We need the flange that carries a vacuum gauge head on its port. 500 a year. Heights are from the front face.

- Port: DN 40 CF, copper gasket. Use the usual sizes: 70 mm diameter, 13 mm thickness, six 6.7 mm holes on a 58.7 mm circle, a 48.3 mm gasket recess, and a sealing edge on 41.9 mm with its tip 0.65 mm below the face.
- Gauge tube: 29.9 mm outside, 27 mm bore at its end. It enters from the back until its end is 5 mm from the front face, and stays there for good, vacuum-tight. No crevice may open to the vacuum.
- A 24.9 mm disc must pass through the flange into the tube after the two are joined.

It sees ultra-high vacuum, bakes at 250 °C and 9 bar of inert gas when cold, which pushes on the tube with about 520 N.

The flange must bake clean and hold a welded tube, so I use 304L. It is turned from bar and the bolt holes are drilled.

The tube stands in a socket 30 mm wide and 8 mm deep, from the back face down to 5 mm. In front of that the bore is 27 mm, the same as the tube's. The seam therefore lies open to the inside and can be welded there, and the 24.9 mm disc still has about 1 mm each side to pass the bead.

The sealing edge has a 20° outer flank and a steep 70° inner one. With its tip 0.65 mm below the face, it is protected when the flange is laid down. A 0.5 mm radius rounds the root of the outer flank, below the gasket. The edge is cut last, so that earlier handling can't nick it. A shallow V groove round the rim hides any step where the two turning set-ups meet.

The model, in FreeCAD:

```python
"""Flange."""

import math
import FreeCAD as App
import Part
from FreeCAD import Vector

EDGE = 0.3  # edge break
FLANGE_D, FLANGE_T = 70, 13
BOLTS, BOLT_D, BOLT_CIRCLE = 6, 6.7, 58.7
RECESS_D, RECESS_FLOOR = 48.3, 1.2
KNIFE_D, KNIFE_TIP, KNIFE_OUT, KNIFE_IN = 41.9, 0.65, 20, 70  # flanks in degrees from the face
KNIFE_ROOT = KNIFE_TIP + (RECESS_D - KNIFE_D) / 2 * math.tan(math.radians(KNIFE_OUT))
KNIFE_FOOT_D = KNIFE_D - 2 * (RECESS_FLOOR - KNIFE_TIP) / math.tan(math.radians(KNIFE_IN))
KNIFE_ROOT_R = 0.5  # below the gasket's edge
VEE_W, VEE_DEPTH = 1.2, 0.5
WELD_Z = 5  # floor of the gauge tube's socket
MOUTH_D = 27
NECK_D = 30


def half_section(*corners):
    """The face of a turned piece, from its corners: (diameter, z)."""
    points = [Vector(d / 2, 0, z) for d, z in corners]
    return Part.Face(Part.makePolygon(points + points[:1]))


flange = half_section(
    (MOUTH_D, RECESS_FLOOR + EDGE), (MOUTH_D + 2 * EDGE, RECESS_FLOOR),
    (KNIFE_FOOT_D, RECESS_FLOOR), (KNIFE_D, KNIFE_TIP), (RECESS_D, KNIFE_ROOT),
    (RECESS_D, 0), (FLANGE_D - 2 * EDGE, 0), (FLANGE_D, EDGE), (FLANGE_D, (FLANGE_T - VEE_W) / 2),
    (FLANGE_D - 2 * VEE_DEPTH, FLANGE_T / 2), (FLANGE_D, (FLANGE_T + VEE_W) / 2),
    (FLANGE_D, FLANGE_T - EDGE), (FLANGE_D - 2 * EDGE, FLANGE_T),
    (NECK_D, FLANGE_T), (NECK_D, WELD_Z), (MOUTH_D, WELD_Z),
).revolve(Vector(0, 0, 0), Vector(0, 0, 1), 360)
root = [e for e in flange.Edges if abs(e.CenterOfMass.z - KNIFE_ROOT) < 0.01]
flange = flange.makeFillet(KNIFE_ROOT_R, root)

holes = []
for i in range(BOLTS):
    angle = 2 * math.pi * i / BOLTS
    x, y = BOLT_CIRCLE / 2 * math.cos(angle), BOLT_CIRCLE / 2 * math.sin(angle)
    holes.append(Part.makeCylinder(BOLT_D / 2, FLANGE_T, Vector(x, y, 0)))
    holes.append(Part.makeCone(BOLT_D / 2, BOLT_D / 2 + EDGE / 2, EDGE / 2, Vector(x, y, FLANGE_T - EDGE / 2)))

result = flange.cut(holes)
Part.show(result)
```
